Design the foot that a small pan-tilt head turns on. Datum: the pan axis, and the underside of the servo horn as z = 0.

The horn is a cross 1.5 mm thick. Its long arms reach 9.5 mm and taper from 6.2 to 4.4 mm wide; its short arms reach 8.4 mm and are 4 mm wide. It has holes for 1.7 mm screws on the short arms, 6.5 mm from the axis. A 2 mm screw with a 3.8 mm head goes up through its centre from below.

Above it turns the servo: its gear cover, within 9.2 mm of the axis, comes down to z = 4.1, and its case to z = 8.1. The foot is normally taped to a flat lid 39.7 mm wide, but must also screw to a bench. It sees 180 N·mm of stall torque and 16 N·mm of tipping, mostly forward. Indoors; 20,000 a year.

The stall torque should not hang on two small screws. The horn therefore lies in a cross-shaped pocket, sunk 0.3 mm and fenced by 1 mm ribs with 0.1 mm of clearance. The screws only hold it down.

The foot is ABS, injection moulded in a straight pull, 32.5 x 36.5 x 3 mm. The pan axis sits 4 mm behind its middle, so more of the plate lies in front, where the head leans. The underside is hollowed by 1.5 mm, which hides the 1.4 mm screw heads from the lid. A rim and four corner pads remain, and each pad has a counterbored 2.2 mm hole for the bench.

A collar 22.2 mm across and 7.2 mm high stiffens the thin plate round the horn. Its bore is 20 mm at the top, clear of the turning gear cover, and its rim stops 0.6 mm below the servo's case.

The part in CadQuery (millimetres):

```python
"""Base. Origin in the middle of the plate's underside, front toward -y; the pan axis is at y = 4 and the horn's underside at z = 2.7."""

import math
import cadquery as cq

DRAFT = 1  # degrees, on deep moulded walls
SLOPE = math.tan(math.radians(DRAFT))
EDGE = 0.2  # broken edges
BLEND = 0.4  # rounded edges and roots of mouldings
BASE_L = 36.5
BASE_W = 32.5
BASE_T = 3
BASE_R = 3
BASE_HOLES = (26, 30)
BASE_HOLE = 2.2
BASE_COUNTERBORE = (4, 1)
BASE_RECESS = 1.5  # takes the screw heads
BASE_RIM = 1.2
BASE_PAD = 6.2
COLLAR_Y = 4
COLLAR_D = 22.2
COLLAR_H = 7.2
COLLAR_WALL = 1.1
CENTRE_HOLE = 5.5
POCKET_RIB = 1  # round the cross horn
HORN_SEAT = 0.3  # the cross horn lies this deep in the plate
FIT = 0.1  # clearance a side round the horns
SMALL_CLEAR = 1.9
HUB_D = 7
HORN_T = 1.5
HORN_HOLES = (4.5, 6.5, 8.5, 10.5, 12.5)
CROSS_LONG = (9.5, 6.2, 4.4)  # reach, width at the hub, width at the tip
CROSS_SHORT = (8.4, 4)  # reach, width
PAN_SCREW_R = HORN_HOLES[1]


def cross_outline(grow=0.0, run_on=0.0):
    """The cross horn's outline, wider by grow a side, with its long arms longer by run_on and its short arms by twice that."""
    reach, root, tip = CROSS_LONG
    short, wide = CROSS_SHORT
    end = tip / 2 - run_on * (root - tip) / 2 / reach + grow
    points = [
        (reach + run_on, -end),
        (reach + run_on, end),
        (0, root / 2 + grow),
        (-reach - run_on, end),
        (-reach - run_on, -end),
        (0, -root / 2 - grow),
    ]
    width = wide + 2 * grow
    return (
        cq.Sketch()
        .circle(HUB_D / 2 + grow)
        .polygon(points + points[:1])
        .slot(2 * (short + 2 * run_on) - width, width, angle=90)
        .clean()
    )


plate = cq.Sketch().rect(BASE_W, BASE_L).vertices().fillet(BASE_R)
base = (
    cq.Workplane("XY")
    .placeSketch(plate)
    .extrude(BASE_T, taper=DRAFT)
    .faces(">Z")
    .edges()
    .fillet(BLEND)
)

# leaves a rim and four corner pads
pads = (
    cq.Workplane("XY")
    .rarray(BASE_W - BASE_PAD + 2, BASE_L - BASE_PAD + 2, 2, 2)
    .rect(BASE_PAD + 2, BASE_PAD + 2)
    .extrude(BASE_RECESS)
    .edges("|Z")
    .fillet(BASE_R)
)
recess = (
    cq.Workplane("XY")
    .rect(BASE_W - 2 * BASE_RIM, BASE_L - 2 * BASE_RIM)
    .extrude(BASE_RECESS)
    .cut(pads)
)
base = base.cut(recess)

outer = COLLAR_D / 2
inner = COLLAR_D / 2 - COLLAR_WALL
collar = (
    cq.Workplane("XZ", origin=(0, COLLAR_Y, BASE_T))
    .polyline(
        [
            (inner - COLLAR_H * SLOPE, 0),
            (outer + COLLAR_H * SLOPE / 2, 0),
            (outer - COLLAR_H * SLOPE / 2, COLLAR_H),
            (inner, COLLAR_H),
        ]
    )
    .close()
    .revolve(360, (0, 0, 0), (0, 1, 0))
)
base = (
    base.union(collar)
    .edges("%CIRCLE")
    .filter(lambda edge: edge.IsClosed())
    .fillet(EDGE)
)

# ribs that clock the cross horn
pan = cq.Workplane("XY", origin=(0, COLLAR_Y, BASE_T))
ribs = (
    pan.placeSketch(cross_outline(FIT + POCKET_RIB, 2))
    .extrude(HORN_T)
    .cut(pan.placeSketch(cross_outline(FIT, 3)).extrude(HORN_T))
    .intersect(pan.circle((COLLAR_D - COLLAR_WALL) / 2).extrude(HORN_T))
)
seat = pan.placeSketch(cross_outline(FIT, FIT)).extrude(-HORN_SEAT)
base = base.union(ribs).cut(seat)

base = (
    base.copyWorkplane(pan)
    .hole(CENTRE_HOLE, BASE_T)
    .copyWorkplane(pan)
    .polarArray(PAN_SCREW_R, 0, 360, 4)
    .hole(SMALL_CLEAR, BASE_T / 2 + 0.1)
    .copyWorkplane(cq.Workplane("XY", origin=(0, 0, BASE_T)))
    .rarray(*BASE_HOLES, 2, 2)
    .cboreHole(BASE_HOLE, *BASE_COUNTERBORE)
)

result = base
```
